On a dispensing robot's head, one plate carries valve, camera and light in fixed relation. Datum: the head's centre line, 30 below the head plate's lower edge; x right, z up; mm.

- Head plate behind: M4 threads at x 8 and 48, z 45 and 87; 3 mm dowels at x 28, z 45 and 87.
- Valve mount in front: M4 screws at x -36 and -20, z 38; dowels at (-40, 43.5) and (-16, 32.5).
- Camera bracket in front: M4 screws at x 24.5, z 38 and 58; dowels at x 38, z 26 and 66.
- Light bracket against a side face at x 67: M3 screws at z 10 and 22.
- The mating parts have a hole and a slot for each dowel pair.
- Tools must come back to the same place after removal.
- Load: 5 kg on the valve's axis, 40 ahead of the plate.
- Avoid stray reflections near the camera. 300 a year.

Needle and camera positions are only as good as the holes between them, so all three dowel pairs sit in this one piece. It is milled from 6061 plate, 6 mm thick, and the dowels are pressed in. The mating slots take up errors in spacing.

The load of 49 N acts 46 mm ahead of the back face. Against screws 42 mm apart in height that makes 49 × 46 / 42 = 54 N on the upper pair, which is little for M4. These screws are countersunk so that the front stays flat.

The outline goes mainly where something is fixed: a lobe on the left for the valve mount, the upper right for the head plate and camera, and a leg down to z 0 on the right. That leg's edge takes the light's M3 screws, centred in the 6 mm thickness. Black anodising keeps the plate from reflecting light into the camera.

CAD program (CadQuery, mm):

```python
"""Tool plate."""

import cadquery as cq


def pm(half, about=0):
    return about - half, about + half


def grid(us, vs):
    return [(u, v) for u in us for v in vs]


def row(count, pitch, about=0):
    return [about + pitch * (k - (count - 1) / 2) for k in range(count)]


def shifted(points, du=0, dv=0):
    return [(u + du, v + dv) for u, v in points]


PITCH = {2: 0.4, 3: 0.5, 4: 0.7, 5: 0.8, 6: 1, 8: 1.25}
CLEAR = {2: 2.4, 3: 3.4, 4: 4.5, 5: 5.5, 6: 6.6, 8: 9}
VALVE_X = -28  # the valve's axis, from the head's centre line
TOOL_T, TOOL_Z = 6, 275
TOOL_OUTLINE = [(-2, 97), (-44, 57), (-44, 2), (-41, 2), (-28, 27, 5), (5, 27, 5), (14, 0), (67, 0), (67, 29), (60, 37, 6), (60, 97)]
TOOL_SCREWS, TOOL_SPARES, TOOL_EDGE_TAPS = grid((8, 48), (45, 87)), grid([14.5], (15, 25, 35)) + [(29, 5), (58, 5)], (10, 22)
PRONG_TAPS = grid([-40], (14, 22))
TOOL_DOWELS = grid([28], (45, 87))
MOUNT_DOWELS = [(-12, 87.5), (12, 76.5)]
CAMERA_DOWELS = grid([-8], (-50, -10))
VALVE_Z = 231
CAMERA_X = 46
CAMERA_Z = 351
MOUNT_BOLTS = grid(pm(8), [82])
CAMERA_ROW = grid([-21.5], row(5, 10, -38))
CAMERA_BOLTS = CAMERA_ROW[2::2]
LIGHT_SIZE = (42, 60, 40)

plate = cq.Workplane("XZ").polyline([p[:2] for p in TOOL_OUTLINE]).close().extrude(TOOL_T)

# a third number rounds that corner
for x, z, radius in (p for p in TOOL_OUTLINE if len(p) == 3):
    plate = plate.edges(cq.selectors.NearestToPointSelector((x, -TOOL_T / 2, z))).fillet(radius)

front = cq.Plane.named("XZ", origin=(0, -TOOL_T, 0))
back = cq.Plane.named("ZX")
right = cq.Plane.named("YZ", origin=(CAMERA_X + LIGHT_SIZE[0] / 2, 0, 0))

bolts = shifted(MOUNT_BOLTS, VALVE_X, VALVE_Z - TOOL_Z) + shifted(CAMERA_BOLTS, CAMERA_X, CAMERA_Z - TOOL_Z)
dowels = shifted(MOUNT_DOWELS, VALVE_X, VALVE_Z - TOOL_Z) + shifted(CAMERA_DOWELS, CAMERA_X, CAMERA_Z - TOOL_Z)
edge_taps = grid([-TOOL_T / 2], TOOL_EDGE_TAPS)

plate = (
    plate.copyWorkplane(cq.Workplane(front))
    .pushPoints(TOOL_SCREWS)
    .cskHole(CLEAR[4], 2.24 * 4, 90)  # ISO 10642 head
    .copyWorkplane(cq.Workplane(front))
    .pushPoints(TOOL_SPARES + bolts)
    .hole(4)
    .copyWorkplane(cq.Workplane(front))
    .pushPoints(PRONG_TAPS)
    .hole(3)
    # reamed holes with their lead-ins
    .copyWorkplane(cq.Workplane(front))
    .pushPoints(dowels)
    .cskHole(3, 3 + 2 * 0.3, 90)
    .copyWorkplane(cq.Workplane(back))
    .pushPoints([(z, x) for x, z in TOOL_DOWELS])
    .cskHole(3, 3 + 2 * 0.3, 90)
    # blind threads, drilled three pitches deeper
    .copyWorkplane(cq.Workplane(right))
    .pushPoints(edge_taps)
    .hole(3, 7)
    .copyWorkplane(cq.Workplane(right))
    .pushPoints(edge_taps)
    .hole(3 - PITCH[3], 7 + 3 * PITCH[3])
)

result = plate
```
